A short tubular mast carries a satellite antenna above the crossbar of a survey boat. This part closes the tube's lower end and fixes it to the bar.

Heights are in mm from the bar's top face:
- Tube: aluminium, 18 outside, 15 bore, lower end at 4.
- One M8 screw comes up through the bar on the mast's axis and reaches 12 above its face.
- A person may pull 100 N sideways on the antenna, at 208.
- The mast must stand square to the bar and must not work loose in the tube.
- Salt spray and sun.

Quantity: 120 a year.

The pull gives 100 x 208 = 20.8 N m at the bar, and one central screw must hold it. So the part needs a square, flat seat and a long grip in the tube.

It is a plug turned from 6061-T6 bar. A collar, 18 mm across and 4 mm high, matches the tube's outside and gives the widest seat that stays flush with it. The seat is faced in a second chucking.

Above it a 14.9 mm spigot enters the tube for 20 mm, with 0.05 mm a side for adhesive. Over its 19 mm of full diameter, the peak pressure on the bore is about 6 x 20,800 / (14.9 x 19²) = 23 MPa, which aluminium carries easily. A 1 mm chamfer leads it in.

The M8 thread runs right through, which is simple to tap. The screw engages 12 mm, one and a half diameters, and 3.4 mm of wall remains round it.

The part in CadQuery (millimetres):

```python
"""Mast foot."""

import cadquery as cq

MAST_D = 18
MAST_BORE = 15
MAST_COLLAR = 4
MAST_PLUG = 20


def turned(*profile):
    """A solid of revolution about z, from its (radius, z) corners."""
    return cq.Workplane("XZ").polyline(profile).close().revolve(360, (0, 0, 0), (0, 1, 0))


def mast_plug():
    """Corners of a plug that is bonded into the mast, from its collar to its tip."""
    r = MAST_BORE / 2 - 0.05
    return [(MAST_D / 2, 0), (MAST_D / 2, MAST_COLLAR), (r, MAST_COLLAR), (r, MAST_COLLAR + MAST_PLUG - 1), (r - 1, MAST_COLLAR + MAST_PLUG)]


plug = turned((0, 0), *mast_plug(), (0, MAST_COLLAR + MAST_PLUG))
plug = plug.faces(">Z").workplane(origin=(0, 0, 0)).hole(8)  # M8

result = plug
```
